Design the floor of a small round electronics pod behind a robot's elbow. It holds one driver board and closes the back of the pod.

- The board is 64 mm across, with three M3 holes on a 55 mm circle.
- Leads up to 3.4 mm thick leave under it, centred 2.5 mm below its underside.
- The pod is screwed to a metal plate 30 mm wide, with two M4 threads 22 mm above and below the pod's centre.
- Four M4 cap heads, 7 mm across and 4 mm high, stand on that plate at the corners of a 16 mm square about the same centre.
- A cover of 75.5 mm outside diameter comes over the board, is held by the same three M3 screws and is sealed to this floor.
- The board must come out for repair more than once.
- The pod moves with the arm, so weight counts. Wiped with disinfectant. Five a year.

The screw heads on the plate set the thickness. The floor is a disc of 4.2 mm with four 8.5 mm holes, so the 4 mm heads disappear inside it and the disc lies flat on the plate. The plate covers these holes from behind, because they end 12.3 mm from the centreline and it reaches 15 mm. Dry, that joint is only 2.7 mm wide at the holes and disinfectant can creep through it to the board, so the disc must be bedded on the plate in a thin film of sealant round the holes.

Two countersunk M4 screws hold the disc, flush under the board. Three posts lift the board by 5 mm, since the thickest lead reaches 4.2 mm below it. Each post is 8.4 mm across with a 4 mm hole, 6 mm deep, for a brass insert. Board and cover can then be unscrewed many times without wearing the plastic.

The disc matches the cover at 75.5 mm, which gives the sealant a full rim. Printed PA12 is light and gives disc and posts in one piece without tooling.

The model, in OpenSCAD:

```openscad
// Pod base. It carries the driver board. z points from the plate to the board, and y along the plate; the disc's back lies at z = 36.8 and the board's underside at z = 46.

$fn = 96;
eps = 0.01;

CLEAR = [[2, 2.4], [2.5, 2.9], [3, 3.4], [4, 4.5], [5, 5.5], [6, 6.6]];
SUNK_HEAD = 2.24;  // times the diameter, ISO 10642
PAD_SQUARE = 16;
SHIELD_TOP = 29;
SHIELD_PCD = 55;
STANDOFF_H = 17;
BOARD_Z = SHIELD_TOP + STANDOFF_H;
DOME_D = 75.5;
POD_T = 4.2;
POD_LIFT = 5;
POD_SCREW_Z = 22;
POD_FLOOR = BOARD_Z - POD_LIFT - POD_T;
POD_CHAMFER = 1.5;

// A flat-bottomed hole under the origin.
module drilled(d, depth) {
    translate([0, 0, -depth])
        cylinder(h = depth + eps, d = d);
}

module countersunk(d, depth) {
    drilled(lookup(d, CLEAR), depth);
    rim = SUNK_HEAD * d / 2;
    translate([0, 0, 1 - rim])
        cylinder(h = rim - 1 + eps, r1 = 1, r2 = rim + eps);
}

module polar(d, angles, z = 0) {
    for (a = angles)
        rotate([0, 0, a])
            translate([d / 2, 0, z])
                children();
}

function grid(a, b) = [for (i = [1, -1], j = [1, -1]) [i * a / 2, j * b / 2]];

THREE = [0, 120, 240];
PAD_HOLES = grid(PAD_SQUARE, PAD_SQUARE);

top = POD_FLOOR + POD_T;

module disc() {
    r = DOME_D / 2;
    translate([0, 0, POD_FLOOR])
        rotate_extrude($fn = 192)
            polygon([
                [0, 0],
                [r - POD_CHAMFER, 0],
                [r, POD_CHAMFER],
                [r, POD_T],
                [0, POD_T]
            ]);
}

module base() {
    difference() {
        union() {
            disc();
            polar(SHIELD_PCD, THREE, top - eps)
                cylinder(h = POD_LIFT + eps, r = 4.2);
        }
        polar(SHIELD_PCD, THREE, BOARD_Z)
            drilled(4, 6);
        for (p = PAD_HOLES)
            translate([p[0], p[1], top])
                drilled(8.5, POD_T + eps);
        for (y = [POD_SCREW_Z, -POD_SCREW_Z])
            translate([0, y, top])
                countersunk(4, POD_T + eps);
    }
}

base();
```
